This is the lower half of a needle shield that slides 26 mm forward over a hub and locks there for good. It must not creep at rest, must move with at most 10 N, and once locked must bear 30 N of push-back.

Datum: needle axis, x forward, z up, at rest.
- Soft hub: a round barrel 2.4 across on the needle axis, its nose, 2.1 across from x = 0.5, reaching forward between the lugs to x = 2.5; wing roots from x = -7 to 0, underside z = -1.3, 0.8 thick. Below them a keel 3.9 wide, down to z = -2.8. Its front face starts at x = -0.8 at the bottom and leans back 10° upward. Its heel rises backward at 40° from x = -5.8 to -7.
- Upper half, medical PP, joined for good: lower edge z = -0.4; 0.8 pegs, 1.2 long, at x = 0.9, y = ±2.15; a thumb pad down to z = -2.9, 4.5 wide at x = -33.8, 6 wide from x = -37.2 to -41.2.

It lies on skin; keep above z = -6.4. Yearly need: 20 million.

Holding, letting go and locking all happen at the keel, so I put both latches into the bed under it as moulded tongues. Medical PP bends well and welds to the upper half.

The channel is 4.1 wide, 0.1 of play a side. The detent, 1.1 thick, rises 1 mm behind the heel with a 40° ramp and must bend 0.8 to 0.9 to let go. The slide force needs a test.

The pawl is a strut 9 long and 0.85 thick at its root. It snaps up ahead of the keel with 0.75 of play. Its face is 3.4 x 1.4, so 30 N gives 6.3 MPa there. It leans 10° like the keel, and a push draws it in. The root is the thinnest section: 3.4 x 0.85 gives 10.4 MPa. Its middle lies 1.225 below the face's, so even a centred push bends the strut upward: 30 N x 1.225 is 37 N mm, which on a free tip would add 90 MPa at the root, far more than PP bears. The hub's soft wing roots, 0.1 above the tip, must stop it there, and a push off the face's middle still adds bending. So the lock needs a test at 30 N too. 

Lugs at the front and a wall at x = -33 end the travel. Windows below both tongues free them and let the mould's core in. The underside sweeps up at the nose, so the needle can lie low over the skin.

The model, in CadQuery:

```python
"""Shield base."""

from math import radians, tan
import cadquery as cq

ROOT_L, WING_T, WING_Z = 7, 0.8, -0.9  # the wings lie under the needle, so that their slots do not open beside it
KEEL_W, KEEL_H, KEEL_FRONT = 3.9, 1.5, -0.8  # under the barrel: it guides the hub, and takes detent and lock
HOOK = 10  # the keel's face and the pawl's lean alike, so that a push on the locked shield draws the pawl in
DETENT_ANGLE, DETENT_H = 40, 1  # the detent's ramp, and the keel's heel that lies on it
STROKE = 26
PLAY, WALL, BED_T, BORE_D = 0.1, 0.8, 1.5, 2.7
BASE_R = 0.5
LUGS_W = 5.9
LUG_L = 1.8
LUG_FOOT = -2.2
LUG_R = 0.4
PEG_D, PEG_L = 0.8, 1.2
GRIP_FRONT, GRIP_MID, GRIP_BACK, NIB_D = -STROKE - ROOT_L, -37.2, -41.2, 0.7
PAD_W = 6
CHANNEL_W = KEEL_W + 2 * PLAY
SKIRT_Z, RAIL_Z = WING_Z + WING_T / 2 + PLAY, WING_Z - WING_T / 2 - PLAY
BED_Z = RAIL_Z - KEEL_H
BASE_Z = BED_Z - BED_T
TONGUE_W = 3.4
DETENT_ROOT, DETENT_END, DETENT_T, DETENT_FLAT = -1.3, -8.9, 1.1, 0.3  # it holds the shield back with 3 to 7 N, and lets it be reset
PAWL_L, PAWL_T, PAWL_FACE, LOCK_PLAY = 9, 0.85, 1.4, 0.75  # it rises in front of the keel, and takes the push-back as a strut
PAWL_TIP = KEEL_FRONT - STROKE + LOCK_PLAY
PAWL_ROOT, PAWL_TOP = PAWL_TIP + PAWL_L, PAWL_TIP - PAWL_FACE * tan(radians(HOOK))
SLIT = (CHANNEL_W - TONGUE_W) / 2


def block(back, front, width, low, high):
    """A square bar along x, centred across the needle."""
    return cq.Workplane("XY").box(front - back, width, high - low, centered=(False, True, False)).translate((back, 0, low))


def section(x, width):
    """The base's outline across the needle, rounded at the bottom."""
    half = width / 2 + WALL
    return (
        cq.Workplane("YZ", origin=(x, 0, 0))
        .moveTo(-half, RAIL_Z)
        .lineTo(half, RAIL_Z)
        .lineTo(half, BASE_Z + BASE_R)
        .tangentArcPoint((half - BASE_R, BASE_Z), relative=False)
        .lineTo(BASE_R - half, BASE_Z)
        .tangentArcPoint((-half, BASE_Z + BASE_R), relative=False)
        .close()
        .val()
    )


def lugs(low, high):
    """The two lugs beside the hub's nose, which close the wings' slots."""
    return block(0, LUG_L, LUGS_W, low, high).edges("|Z").fillet(LUG_R).cut(block(0, LUG_L, BORE_D, low, high))


def pegs():
    """They hang from the roof's lugs into the base's, and are welded there."""
    y = (LUGS_W + BORE_D) / 4
    return (
        cq.Workplane("XY", origin=(0, 0, SKIRT_Z))
        .pushPoints([(LUG_L / 2, -y), (LUG_L / 2, y)])
        .circle(PEG_D / 2)
        .extrude(-PEG_L)
    )


def grip_outline():
    """The thumb pad seen from above."""
    nose, half = CHANNEL_W / 2, PAD_W / 2
    return [(GRIP_FRONT, -nose), (GRIP_FRONT, nose), (GRIP_MID, half), (GRIP_BACK, half), (GRIP_BACK, -half), (GRIP_MID, -half)]


def base_room():
    """The keel's channel, and behind the wall that ends it the socket for the thumb pad."""
    return (
        cq.Workplane("XY", origin=(0, 0, BED_Z))
        .polyline(grip_outline())
        .close()
        .extrude(KEEL_H)
        .cut(block(GRIP_FRONT - WALL, GRIP_FRONT, PAD_W, BED_Z, RAIL_Z))
        .union(block(GRIP_FRONT, KEEL_FRONT, CHANNEL_W, BED_Z, RAIL_Z))
    )


def tongue_openings():
    """The windows in the bed that free the detent and the pawl."""
    return [block(end, root, CHANNEL_W, BASE_Z, BED_Z) for end, root in ((DETENT_END - SLIT, DETENT_ROOT), (PAWL_TIP - LOCK_PLAY, PAWL_ROOT))]


slope = tan(radians(DETENT_ANGLE))
foot = (DETENT_H + PLAY) / slope - ROOT_L
crest, top, under = foot - DETENT_H / slope, BED_Z + DETENT_H, BED_Z - DETENT_T

sections = [
    section(x, width)
    for x, width in ((LUG_L / 2, CHANNEL_W), (GRIP_FRONT, CHANNEL_W), (GRIP_MID, PAD_W), (GRIP_BACK, PAD_W))
]
base = cq.Workplane(obj=cq.Solid.makeLoft(sections, True)).union(lugs(BASE_Z, SKIRT_Z))

# finger nibs
nib_y = (PAD_W + 2 * WALL - NIB_D / 2) / 2
nibs = (
    cq.Workplane("XY", origin=(0, 0, RAIL_Z))
    .pushPoints([(GRIP_MID, -nib_y), (GRIP_MID, nib_y)])
    .circle(NIB_D / 2)
    .extrude(BASE_Z + BASE_R - RAIL_Z)
)
base = base.union(nibs)

for room in (base_room(), *tongue_openings(), pegs(), block(0, LUG_L, BORE_D, BASE_Z, SKIRT_Z)):
    base = base.cut(room)

# the nose sweeps up, so that the needle can lie low over the skin
nose_cut = (
    cq.Workplane("XZ")
    .polyline([(KEEL_FRONT, BASE_Z), (LUG_L, BASE_Z), (LUG_L, LUG_FOOT)])
    .close()
    .extrude(LUGS_W, both=True)
)
base = base.cut(nose_cut)

detent = (
    cq.Workplane("XZ")
    .polyline([
        (DETENT_ROOT, under), (DETENT_ROOT, BED_Z), (foot, BED_Z), (crest, top), (crest - DETENT_FLAT, top),
        (DETENT_END, BED_Z), (DETENT_END, under),
    ])
    .close()
    .extrude(TONGUE_W / 2, both=True)
)
pawl = (
    cq.Workplane("XZ")
    .polyline([(PAWL_ROOT, BED_Z - PAWL_T), (PAWL_ROOT, BED_Z), (PAWL_TOP, RAIL_Z), (PAWL_TIP, RAIL_Z - PAWL_FACE)])
    .close()
    .extrude(TONGUE_W / 2, both=True)
)

result = base.union(detent).union(pawl)
```
